- Removable cover on the back of a robot's base. All cables and air lines enter through it.
- Datum: centre of the base's opening, y across, z up.
- Opening 116 × 116 mm; a gasket lies sunk round it, out to 128 × 128. The milled face beyond is 150 mm wide and 142 high.
- Six M4 threads at y ±68 and z -60, 0, 60.
- Two M25 cable glands at (0, 3) and (0, -39).
- Two M12 air unions at (14, 44) and (36, 44); an M12 breather at (-14, 44).
- The nuts of these fittings also clamp a 3 mm steel connector panel to the inner face. The power cable's earth core ends on a stud on that panel, and a 2.5 mm² wire runs from there to the base; the plate must be earthed by its contact with them.
- Splashes and dust, IP54; hands touch the edges.
- Pull on the cables, no other load.
- 300 a year.

This is a flat sheet with holes, so it is laser cut from 3 mm 5052 aluminium. The fittings bring their own threads and nuts, and the sheet needs only clearance: 25.4 mm for the glands, 12.4 mm for the M12 fittings and 4.5 mm for the screws.

At 148 × 136 mm with R6 corners it stays inside the milled face and leaves 3.75 mm of metal outside the side screws' holes. Those holes begin 65.75 mm from the middle, beyond the gasket's 64, so no screw pierces the seal.

Earthing decides the finish. The outside is painted, but the inner face is masked and stays bare; it touches both the base and the connector panel. Tumbling before painting breaks the cut edges for the technician's hands.

The part in build123d (millimetres):

```python
"""Rear plate, drawn flat: x is the brief's y, and y is its z. The bare inner face lies at z = 0, the painted outside at z = 3."""

import math
from build123d import *

CLEAR = {3: 3.4, 4: 4.5, 5: 5.5, 6: 6.6, 8: 9}


def polar(radius, angle, about=(0, 0)):
    return about[0] + radius * math.cos(math.radians(angle)), about[1] + radius * math.sin(math.radians(angle))


def four(a, b, about=(0, 0)):
    return [(about[0] + sa * a, about[1] + sb * b) for sa, sb in ((1, 1), (-1, 1), (-1, -1), (1, -1))]


def oblong(length, width, radius, about=(0, 0)):
    return [(x, y, radius) for x, y in four(length / 2 - radius, width / 2 - radius, about)]


REAR_PLATE = (148, 136)
REAR_THICK = 3
REAR_SCREWS = [(y, z) for y in (-68, 68) for z in (-60, 0, 60)]
GLANDS, GLAND_THREAD = [(0, 3), (0, -39)], 25
BASE_AIR, BREATHER, AIR_THREAD = [(14, 44), (36, 44)], [(-14, 44)], 12
UP = (Align.CENTER, Align.CENTER, Align.MIN)
CUT = Mode.SUBTRACT


def legs(circles, grow=0):
    """The plan as a chain of (start, end, centre); a straight leg has no centre."""
    joints = []
    for a, b in zip(circles, circles[1:] + circles[:1]):
        span, heading = math.dist(a[:2], b[:2]), math.degrees(math.atan2(b[1] - a[1], b[0] - a[0]))
        if len(a) > 3:
            near, far = a[3] - a[2], a[3] - b[2]
            centre = polar(near, heading + math.degrees(math.acos((near**2 + span**2 - far**2) / (2 * near * span))), a)
            angles = [math.degrees(math.atan2(c[1] - centre[1], c[0] - centre[0])) for c in (a, b)]
        else:
            centre, angles = None, [heading - math.degrees(math.acos((a[2] - b[2]) / span))] * 2
        joints.append((polar(a[2] + grow, angles[0], a), polar(b[2] + grow, angles[1], b), centre))
    chain = []
    for circle, before, after in zip(circles, joints[-1:] + joints, joints):
        chain += [(before[1], after[0], circle[:2])] * (circle[2] + grow > 0) + [after]
    return chain


def plan(circles, grow=0, z=0, on=Plane.XY):
    edges = []
    for start, end, centre in legs(circles, grow):
        if centre:
            a, b = (math.degrees(math.atan2(p[1] - centre[1], p[0] - centre[0])) for p in (start, end))
            middle = polar(math.dist(start, centre), a + (b - a) % 360 / 2, centre)
            edges.append(Edge.make_three_point_arc(*((*p, z) for p in (start, middle, end))))
        else:
            edges.append(Edge.make_line((*start, z), (*end, z)))
    return on * Face(Wire(edges))


def boss(points, d, z0, z1, d1=None, mode=Mode.ADD, on=Plane.XY):
    """Cylinders, or cones from d at z0 to d1 at z1."""
    (low, d_low), (high, d_high) = sorted([(z0, d), (z1, d1 or d)])
    with Locations(*[on.location * Pos(x, y, low) for x, y in points]):
        if d1:
            Cone(d_low / 2, d_high / 2, high - low, align=UP, mode=mode)
        else:
            Cylinder(d / 2, high - low, align=UP, mode=mode)


def hole(points, d, z0, z1, d1=None, on=Plane.XY):
    boss(points, d, z0, z1, d1, CUT, on)


with BuildPart() as p:
    extrude(plan(oblong(*REAR_PLATE, 6)), REAR_THICK)
    hole(REAR_SCREWS, CLEAR[4], 0, REAR_THICK)
    hole(GLANDS, GLAND_THREAD + 0.4, 0, REAR_THICK)
    hole(BASE_AIR + BREATHER, AIR_THREAD + 0.4, 0, REAR_THICK)

result = p.part
```
